Side wall of a toy's clockwork. Datum: y from the shoulder rod, z from the table.

- Pivots (y, z, diameter): arbor −5.5, 66.5, 2.95; crank 0, 76.7, 2.25; escape 5.66, 71.06, 1.5; pallet 12.66, 71.06, 1.5; pillar 0, 55.5, 1.95.
- Opposite plate: 0.5 mm, 12 mm away, with 3.3 mm slots at (−16.7, 68.2), (16.7, 73) and (7, 85.2).
- Hip plate: 0.6 mm, top at z 47, slots 3.3 mm long at y ±13.3.
- Mainspring: 5 mm wide; its outer coil reaches 10.4 mm from the arbor in front, 10.15 mm above, 9.9 mm behind and below. Its end loop, 5.4 × 1.6 mm inside, sits at y −16.7 and pulls 4 N. Arbor load 9 N.
- Shoulder rod: 1.5 mm at (0, 92), lowered from above and needing support during assembly. Its stay, 2 × 1.5 mm, hangs midway between the plates at y 7 to z 83 and must not swing.
- An eccentric turns 0.7 mm outside the inner face. Torso walls: y ±18.7.
- The train needs oiling. 2,000 a year.

The eccentric allows 0.7 mm, so the plate is 0.5 mm DC01. The outline is cut by laser, but the five bearings are drilled, 0.05 mm over their pivots. The arbor's 9 N on 2.95 × 0.5 mm is 6 MPa, fine for an oiled hole.

Separate spacers would mean more pieces to hold during assembly, so three 5 mm bridges are folded from the plate itself. Each ends in a 3 mm tab, and the shoulders beside the tab set the 12 mm gap.

The bridges have other work too. The front one passes through the mainspring's loop and takes its pull. The top one has a 2.3 × 4.5 mm slot for the rod's stay.

Three lugs, folded out of the plate round the arbor, keep the spring's coils in. Two tabs at the foot enter the hip plate. At the top a 1.8 mm slot with a flared mouth cradles the rod. Four windows let the oiler in.

The model, in FreeCAD:

```python
"""Right motor plate. Three shouldered bridges round the train space the plates. The spring's loop lies round the front one, and the rod's stay stands in the top one. Drawn lying on its outer face: x is the brief's y, y is its z, and z points to the train."""

import FreeCAD as App
import Part
from FreeCAD import Vector
from math import acos, cos, degrees, hypot, radians, sin, sqrt, tan

TIN = 0.22
PLATE, HIP_T = 0.5, 0.6  # motor case, hip plate
SLOT_PLAY = 0.3
TAB_BEND = TIN / 2
SHOULDER_Z = 92
WIRE_HOLE = 1.7
STAY_T = 1.5
STAY_W = 2
STAY_Y = 7
STAY_FLOAT = 1.5
END_TAB_LAP = 2
HIP_LOW = 46.4
PLATE_BEND = 0.3
ARBOR_AT = Vector(-5.5, 66.5, 0)
MODULE = 0.4
MAIN_TEETH, CRANK_TEETH, SECOND_TEETH, ESCAPE_TEETH = 50, 8, 30, 10
CRANK_WAY = degrees(acos(-ARBOR_AT.x / (MODULE * (MAIN_TEETH + CRANK_TEETH) / 2)))  # puts the crank over the legs, above the arbor
ESCAPE_WAY, PALLET_SPAN = -45, 7
CASE_IN = 6
CASE_TOP = 84
CASE_HALF = 15.5
CASE_TAB, CASE_TAB_Y = 3, 13.3
REAR_WINDOWS = [(8.5, 57, 10, 14), (10, 79, 7, 6)]  # y, z, width, height
RIGHT_WINDOWS = [(-8.5, 51.7, 10, 4.6), (-9.5, 80.6, 8, 2.8)]
CRADLE_HALF, CRADLE_TOP, CRADLE_SLOT, CRADLE_LEAD = 3.2, 94.5, 1.8, 0.9
BRIDGE_W, REAR_BRIDGE_Z, LUG_W, LUG_L, LUG_SLIT = 5, 73, 3, 5.2, 0.5
ARBOR_PIVOT = 3
ARBOR_CORE = 4
SPRING_T = 0.2
SPRING_HALF_TURNS = 30
SPRING_STEP = 0.24
SPRING_BEND = 0.9
CRANK_BEARING = 2.3
PIVOT_BEARING = 1.55
GUIDE_AT = Vector(0, 55.5, 0)
GUIDE_BEARING = 2


def polar(r, angle):
    return Vector(r * cos(radians(angle)), r * sin(radians(angle)), 0)


CRANK_AT = ARBOR_AT + polar(MODULE * (MAIN_TEETH + CRANK_TEETH) / 2, CRANK_WAY)
ESCAPE_AT = CRANK_AT + polar(MODULE * (SECOND_TEETH + ESCAPE_TEETH) / 2, ESCAPE_WAY)
PALLET_AT = ESCAPE_AT + polar(PALLET_SPAN, 0)
CASE_LOW, CASE_OUT = HIP_LOW + HIP_T, CASE_IN + PLATE
SPRING_INNER = hypot(ARBOR_CORE / 2, SPRING_BEND) + SPRING_BEND
SPRING_OUTER = SPRING_INNER + SPRING_HALF_TURNS * SPRING_STEP
BRIDGE_OUT = SPRING_OUTER + SPRING_BEND - ARBOR_AT.x - CASE_HALF  # a bridge stands so far off the plate's edge
FRONT_BRIDGE_Z = ARBOR_AT.y - sqrt((SPRING_BEND - SPRING_T / 2) ** 2 - (PLATE / 2) ** 2) + BRIDGE_W / 2
LUGS = [(way, SPRING_OUTER - steps * SPRING_STEP + SPRING_T) for way, steps in ((90, 1), (0, 2), (-90, 2))]  # direction from the arbor, inner face
X, Y, Z = Vector(1, 0, 0), Vector(0, 1, 0), Vector(0, 0, 1)
BRIDGES = [(Vector(-CASE_HALF, FRONT_BRIDGE_Z, 0), -X), (Vector(CASE_HALF, REAR_BRIDGE_Z, 0), X), (Vector(STAY_Y, CASE_TOP, 0), Y)]  # root on the plate's edge, way out


def ribbon(steps, thick):
    """The section of a bent strip. Its middle line goes by steps: a length, or (angle to the left, radius)."""
    sides, ends = [], []
    for side in (thick / 2, -thick / 2):
        way = 0
        at = first = Vector(0, side, 0)
        edges = []
        for step in steps:
            if isinstance(step, tuple):
                angle, r = step[0], step[1] - side
                centre = at - polar(r, way - 90)
                middle = centre + polar(r, way - 90 + angle / 2)
                end = centre + polar(r, way - 90 + angle)
                edges.append(Part.Arc(at, middle, end).toShape())
                way += angle
            else:
                end = at + polar(step, way)
                edges.append(Part.LineSegment(at, end).toShape())
            at = end
        sides.append(edges)
        ends.append((first, at))
    root, tip = [Part.LineSegment(a, b).toShape() for a, b in zip(*ends)]
    return Part.Face(Part.Wire(sides[0] + [tip] + sides[1][::-1] + [root]))


def developed(steps):
    return sum(abs(radians(s[0])) * s[1] if isinstance(s, tuple) else s for s in steps)


def tab(root, along, toward, width, steps, thick=TIN, corner=0.8):
    """A tab that grows from root and bends toward one side."""
    part = ribbon(steps, thick).extrude(Z * width)
    if corner:
        tip = [f for f in part.Faces if abs(f.Area - width * thick) < 1e-6]
        tip = max(tip, key=lambda f: f.CenterOfMass.Length)
        part = part.makeFillet(corner, sorted(tip.Edges, key=lambda e: e.Length)[:2])
    across = along.cross(toward)
    place = App.Placement(root - across * (width / 2), App.Rotation(along, toward, across))
    return part.transformed(place.toMatrix())


def clinch(through, lap, thick=TIN):
    """The steps of a tab that passes through a sheet and is folded flat on its far side."""
    return [through - TAB_BEND, (90, TAB_BEND + thick / 2), lap]


def rounded_outline(corners):
    """A closed outline from corners (x, y, radius)."""
    points = [Vector(x, y, 0) for x, y, r in corners]
    bends = []
    for i, (x, y, r) in enumerate(corners):
        at = points[i]
        if r:
            back = (points[i - 1] - at).normalize()
            ahead = (points[(i + 1) % len(points)] - at).normalize()
            half = back.getAngle(ahead) / 2
            middle = at + (back + ahead).normalize() * (r / sin(half) - r)
            bends.append((at + back * (r / tan(half)), middle, at + ahead * (r / tan(half))))
        else:
            bends.append((at, at, at))
    edges = []
    for i, (start, middle, end) in enumerate(bends):
        edges.append(Part.LineSegment(bends[i - 1][2], start).toShape())
        if corners[i][2]:
            edges.append(Part.Arc(start, middle, end).toShape())
    return Part.Face(Part.Wire(edges))


CASE_BEND = PLATE_BEND + PLATE / 2
CASE_CLINCH, BRIDGE_CLINCH = clinch(HIP_T, END_TAB_LAP, PLATE), clinch(PLATE, END_TAB_LAP, PLATE)
LUG_FOLD = [(90, CASE_BEND), LUG_L - PLATE_BEND]
BRIDGE_FOLD = [BRIDGE_OUT - CASE_BEND, (90, CASE_BEND), 2 * CASE_IN - PLATE_BEND]
STAY_SLOT = (STAY_W + SLOT_PLAY, STAY_T + 2 * STAY_FLOAT)


def case_outline():
    """A side plate in (y, z), with a cradle that holds the shoulder rod while the torso is closed."""
    slot = CRADLE_SLOT / 2
    side = [(CASE_HALF, CASE_LOW, 0), (CASE_HALF, CASE_TOP, 2)]
    side += [(CRADLE_HALF, CASE_TOP, 0.5), (CRADLE_HALF, CRADLE_TOP, 0.5), (slot + CRADLE_LEAD, CRADLE_TOP, 0), (slot, CRADLE_TOP - 2 * CRADLE_LEAD, 0), (slot, SHOULDER_Z - WIRE_HOLE / 2, 0.7)]
    return rounded_outline(side + [(-y, z, r) for y, z, r in side[::-1]])


def case_window(y, z, wide, high):
    """A window to oil the train through."""
    return rounded_outline([(y + i * wide / 2, z + j * high / 2, 1.2) for i, j in ((-1, -1), (1, -1), (1, 1), (-1, 1))])


def case_bearings(arbor_journal):
    """Plain drilled bearings: place and diameter."""
    return [(ARBOR_AT, arbor_journal), (CRANK_AT, CRANK_BEARING), (ESCAPE_AT, PIVOT_BEARING), (PALLET_AT, PIVOT_BEARING), (GUIDE_AT, GUIDE_BEARING)]


def case_plate(arbor_journal):
    openings = [case_window(*window).extrude(Z * PLATE) for window in REAR_WINDOWS + RIGHT_WINDOWS]
    openings += [Part.makeCylinder(d / 2, PLATE, at) for at, d in case_bearings(arbor_journal)]
    return case_outline().extrude(Z * PLATE).cut(openings)


def case_tabs(inward):
    """Two tabs for the hip plate."""
    return [tab(Vector(s * CASE_TAB_Y, CASE_LOW, PLATE / 2), -Y, inward, CASE_TAB, CASE_CLINCH, PLATE) for s in (1, -1)]


def lug_window(way, radius):
    """What is cut and folded out of the plate for a lug that keeps the spring in."""
    length, width = developed(LUG_FOLD) + LUG_SLIT, LUG_W + 2 * LUG_SLIT
    window = Part.makeBox(length, width, PLATE, Vector(-length, -width / 2, 0))
    place = App.Placement(ARBOR_AT + polar(radius + PLATE + PLATE_BEND, way), App.Rotation(Z, way))
    return window.transformed(place.toMatrix())


part = case_plate(ARBOR_PIVOT).cut([lug_window(way, radius) for way, radius in LUGS])
tabs = case_tabs(Z)
for way, radius in LUGS:
    tabs.append(tab(ARBOR_AT + polar(radius + PLATE + PLATE_BEND, way) + Z * (PLATE / 2), -polar(1, way), Z, LUG_W, LUG_FOLD, PLATE))
for root, out in BRIDGES:
    tabs.append(tab(root + Z * (PLATE / 2), out, Z, BRIDGE_W, BRIDGE_FOLD, PLATE, 0))
    tabs.append(tab(root + out * BRIDGE_OUT + Z * (PLATE + 2 * CASE_IN), Z, -out, CASE_TAB, BRIDGE_CLINCH, PLATE))
part = part.fuse(tabs).removeSplitter()
stay_slot = Part.makeBox(STAY_SLOT[0], 2 * PLATE, STAY_SLOT[1], Vector(STAY_Y - STAY_SLOT[0] / 2, CASE_TOP + BRIDGE_OUT - PLATE, CASE_OUT - STAY_SLOT[1] / 2))

result = part.cut(stay_slot)
Part.show(result)
```
